On top of a hollow swivel spindle sits a piece that ends the swivel at 90 degrees each way and tells a sensor the angle. Datum is the swivel axis, with z = 0 on the spacer ring (40 to 48 mm across) that the piece must press down to clamp the bearings. The spindle is 40 mm outside with a 22 mm bore for cables, and ends at z = -0.5. A rubber bush for a 22 mm hole, 10 mm long, lines the piece's own bore. The spindle has four M4 threads on a 31 mm circle at 45 degrees, and two 5 mm dowels at (0, ±15.5) that stand up to z = 5.5.

Two fixed stops, 22 mm in diameter, stand at (25, ±50) and reach z = 9. The wheels can turn the spindle with 70 N m. When the drive is lifted off the floor, some 20 kg hang from the spindle, and so from this piece. An inductive sensor, range 0 to 6 mm, looks in along x from the +x side at z = 6, its face 43 mm from the axis. 300 needed yearly.

One flat plate can stop, clamp and measure, so this is laser-cut from 10 mm S235 and drilled.

A 28 mm wide arm points to -x at rest and reaches 56 mm. After 90 degrees its flank meets a stop at 50 mm radius, where 70 N m becomes 1,400 N. Where the arm leaves the round part the bending stress is only some 14 MPa. The two dowels carry the torque and the stop's push, about 2,400 N each; the four M4 screws clamp, and hold the lifted drive with some 50 N each.

The rest is a disc of 40 mm radius with its centre 2 mm off the axis. As it turns from lock to lock, the gap to the sensor runs from 1 to 5 mm, inside the sensor's range, so no separate cam is needed. The 22 mm bore continues the cable way and takes the rubber bush, which keeps the cables off the cut edge. The dowel holes are 5.1 mm, so the arm slips on by hand.

The part in CadQuery (millimetres):

```python
"""Stop arm."""

import cadquery as cq

PAD = 10
CLEAR = {3: 3.4, 4: 4.5, 5: 5.5, 6: 6.6, 8: 9, 10: 11}  # ISO 273 medium
SPINDLE_BORE = 22
ARM_PCD = 31
ARM_L = 56
ARM_W = 28
CAM_R = 40
CAM_OFFSET = 2
DOWEL_SLIP = 5.1

cam = cq.Workplane("XY").center(0, CAM_OFFSET).circle(CAM_R).extrude(PAD)

arm = (
    cq.Workplane("XY")
    .box(ARM_L, ARM_W, PAD, centered=(True, True, False))
    .translate((-ARM_L / 2, 0, 0))
    .edges("|Z and <X")
    .fillet(2)
    .union(cam)
    .faces(">Z")
    .workplane(origin=(0, 0, 0))
    .hole(SPINDLE_BORE)
    .polarArray(ARM_PCD / 2, 45, 360, 4)
    .hole(CLEAR[4])
    .polarArray(ARM_PCD / 2, 90, 360, 2)
    .hole(DOWEL_SLIP)
)

result = arm
```
